Two upright frame plates of a forklift stand with their inner faces 723.8 mm apart, and a tie must hold their feet square. Take the midline and the floor as datum. Each load wheel pushes up with 21 kN, 92 mm outside the middle of its frame plate, and so tries to roll the plates over. Two tilt cylinders pass through the tie's plane at y ±300, z 139. Their fork ends are 44 mm high, and their pins reach 30 mm to one side. They slide lengthways through the tie and rise by up to 2 mm. At full forward tilt the mast's lug, 19 mm thick and held in the fork, follows it into the tie; at the tie's front face the lug's top then stands at z 170.4. The tie may occupy heights from 80 to 200 mm. The truck works indoors, and 150 ties are needed a year.

The wheels put a steady moment of 21 kN × 92 mm = 1.9 kN·m into the tie, so it should be deep rather than thick. I use S355 plate 15.9 mm thick and 102 mm high, plasma-cut, with 0.1 mm at each end for the welded joint.

Each cylinder gets a window 68 mm square. That clears the pin's end by 4 mm and the fork by about 10 mm at its highest. The mast's lug passes only 2.6 mm below the window's top edge, at z 173, so this gap must be checked at full forward tilt after welding. Strips 17 mm high remain above and below.

Those strips are the weakest section. With their centres 85 mm apart, each carries 1.9 kN·m / 85 mm = 22.4 kN, or 83 MPa, even if no other cross member helps. The windows' corners have a 12 mm radius to keep the stress there down.

The model, in CadQuery:

```python
"""Cross tie. Joins the uprights' feet; the tilt rods pass through its windows."""

import cadquery as cq

T16 = 15.88
T38 = 38.1
SEAM = 0.1  # root gap of a welded joint
FLOOR_Z = 88
FRAME_Y = 400
BAY_Y = FRAME_Y - T38
TIE_TOP = 190
TILT_Y = 300
TILT_Z = 139
SIDES = (-1, 1)

thickness = T16

windows = (
    cq.Workplane("YZ")
    .pushPoints([(s * TILT_Y, TILT_Z) for s in SIDES])
    .rect(2 * 34, 2 * 34)
    .extrude(thickness / 2, both=True)
    .edges("|X")
    .fillet(12)
)

result = (
    cq.Workplane("YZ")
    .center(0, (FLOOR_Z + TIE_TOP) / 2)
    .rect(2 * (BAY_Y - SEAM), TIE_TOP - FLOOR_Z)
    .extrude(thickness / 2, both=True)
    .cut(windows)
)
```
